Each of a plasma cleaner's two carrying handles is a plastic pocket set from outside into a 127 × 31 opening in the case's steel side, which is painted inside and out, and a part behind it must draw it tight and cover the opening against the 10 MHz field inside; 600 a year. Measured from the side's inner face and the opening's centre, the handle offers two bosses for 2.9 tapping screws, 45 to either side, 5.5 up and ending 26.6 in; its pocket reaches 17.6 in, and other equipment begins 33 in. At four times the machine's weight a handle lifts with 330 N, acting 8.8 inward of the sheet's middle, which tips it about its flange's lower edge, 17 below centre, so that the bosses pull outward.

The part bridges the pocket, bears on the case above and below the opening, and pulls on two bosses. That is a channel: 1.2 mm galvanised sheet, laser cut and folded twice. The zinc saves painting a piece nobody sees.

It is 130 long and 40 high, so its web covers the 127 × 31 opening and its legs land on solid sheet 3.3 beyond the edge. The legs are 28 deep, which puts the web's inner face 26.8 in, 0.2 past the bosses. Tightening the screws closes that gap and presses flange and legs onto the case from both sides. The screws end in plastic, so only the legs can connect the clamp to the case; on paint they wouldn't, and it would screen poorly. The case's designer is therefore asked to have two strips of the side's inner face masked before painting, each 134 long and 5 wide, its middle 19.4 above or below the opening's centre. The legs then press on bare steel, with about 2 to spare all round, so that no end stands on the paint's edge.

Lifting loads the two screws with 330 × 8.8 / 22.5 = 129 N together. Between the legs this bends the web with 129 × 13.9 × 24.9 / 38.8 = 1,150 N mm; over 29.6 mm³ through the holes that is 39 MPa, if the whole length shares it.

CAD program (FreeCAD, mm):

```python
"""Handle clamp. Draws the handle against the case, and screens its opening against RF.
Its legs must press on bare steel, so two strips of the case need masking from paint.

z = 0 is the web's far face, 28 in from the inner face of the case's side. z runs outward to that side, and y up from the opening's centre.
"""

import FreeCAD as App
import Part
from FreeCAD import Vector

CLEAR = {3: 3.4, 4: 4.5}
BOSSES = [(x, 5.5) for x in (-45, 45)]
CLAMP_T, CLAMP_L, CLAMP_H, CLAMP_DEPTH = 1.2, 130, 40, 28


def rounded_block(half, bottom, radius):
    """A block from bottom up to the clamp's rim, its two long lower edges rounded."""
    block = Part.makeBox(CLAMP_L, 2 * half, CLAMP_DEPTH - bottom, Vector(-CLAMP_L / 2, -half, bottom))
    edges = [e for e in block.Edges
             if abs(e.CenterOfMass.z - bottom) < 0.01 and abs(e.Length - CLAMP_L) < 0.01]
    return block.makeFillet(radius, edges)


half = CLAMP_H / 2
# A sheet folded at right angles, inner radius CLAMP_T
clamp = rounded_block(half, 0, 2 * CLAMP_T).cut(rounded_block(half - CLAMP_T, CLAMP_T, CLAMP_T))
for x, y in BOSSES:
    clamp = clamp.cut(Part.makeCylinder(CLEAR[3] / 2, CLAMP_T, Vector(x, y, 0)))

result = clamp
Part.show(result)
```
